A mobile robot's chassis is a flat steel plate, 5 mm thick and 486 mm wide. Its front casters and the posts that carry its cabinet load this plate at different places, and it needs stiffening from below.

Measured from the centre line and the plate's underside:
- Caster swivel axes are 203 mm to each side; each caster pushes up with as much as 1,000 N.
- Posts press down 120 mm to each side, practically in line with the casters.
- One stiffener goes ahead of the caster axes and one behind, each centred 42 mm from them.
- The caster forks sweep a 36 mm radius; the wheels' tops are 31 mm below the plate.
- A battery tub ends 45 mm behind the caster axes.
- Indoor use, with wet floors at times.
- 200 a year.

Between the posts the plate bends under 1,000 N x 83 mm = 83 N m. A 90 mm wide strip of the plate alone would see about 221 MPa, so I add an upright steel bar on each side of the casters.

Each bar is 440 mm long, 25 mm high and 6 mm thick. Taking half the moment without any help from the plate, it sees 41,500 / 625 = 66 MPa. The height leaves 6 mm over the caster wheels. The thickness fits the 9 mm between the fork's sweep and the tub, with 3 mm left for the fork.

Towards the ends the moment falls to nothing, so the bar tapers to 10 mm over its last 40 mm. It is a flat S235 profile, cut by laser with no bends or holes. It is welded to the plate and powder coated with the chassis.

The model, in CadQuery:

```python
"""Cross member. Drawn with the height along y."""

import cadquery as cq

CROSS_MEMBER = (440, 25, 6)

length, height, t = CROSS_MEMBER
half = [(length / 2, 0), (length / 2, -10), (length / 2 - 40, -height)]

result = (
    cq.Workplane("XY")
    .polyline([*half, *((-x, y) for x, y in half[::-1])])
    .close()
    .extrude(t / 2, both=True)
    .edges("|Z")
    .edges("<Y")
    .fillet(20)
)
```
